Our camera robot's pedestal stands on four feet, each on an arm held in a steel socket at the edge of a 12 mm steel deck. We need the piece that braces each socket from behind, under the deck.

Datum: the socket's rear face and the deck's underside. The rear face is 79.5 mm wide and runs from 90 mm below the deck's underside to 28 mm above it. The foot stands 240 mm in front of that face and pushes up with as much as 4 kN. At two of the sockets an M12 screw comes through the deck on the centre line, 107 mm behind the face; stay 10 mm clear of its thread. The piece is joined permanently to deck and socket. It is used indoors and gets knocked in transport. 240 a year.

The foot's push makes 4 kN × 240 mm = 960 N m at the socket's rear face. The deck alone, 12 mm thick and as wide as the socket, would see about 500 MPa and yield. A rectangular tube of 50 × 70 × 4 mm, standing on edge, has a section modulus of about 16,000 mm³. Even if it took the whole moment it would see 60 MPa, so plain S235 will do, and it welds easily to its neighbours.

At 50 mm it leaves about 15 mm of the socket's face on each side for a weld, and at 70 mm it ends 20 mm above the socket's lower edge. I make it 90 mm long: that ends 11 mm short of the M12 thread and gives two long welds along the deck. Both ends are sawn square, with no holes, so one stop on the saw makes all four alike.

The model, in CadQuery:

```python
"""Chassis strut, about its own middle. The socket's rear face is at x = 45, with the foot beyond it, and the deck's underside at z = 35."""

import cadquery as cq

STRUT = (50, 70)
STRUT_L = 90
TUBE_WALL = 4

bore = (
    cq.Workplane("XY")
    .box(STRUT_L, STRUT[0] - 2 * TUBE_WALL, STRUT[1] - 2 * TUBE_WALL)
    .edges("|X")
    .fillet(TUBE_WALL / 2)
)

tube = (
    cq.Workplane("XY")
    .box(STRUT_L, *STRUT)
    .edges("|X")
    .fillet(1.5 * TUBE_WALL)
    .cut(bore)
)

result = tube
```
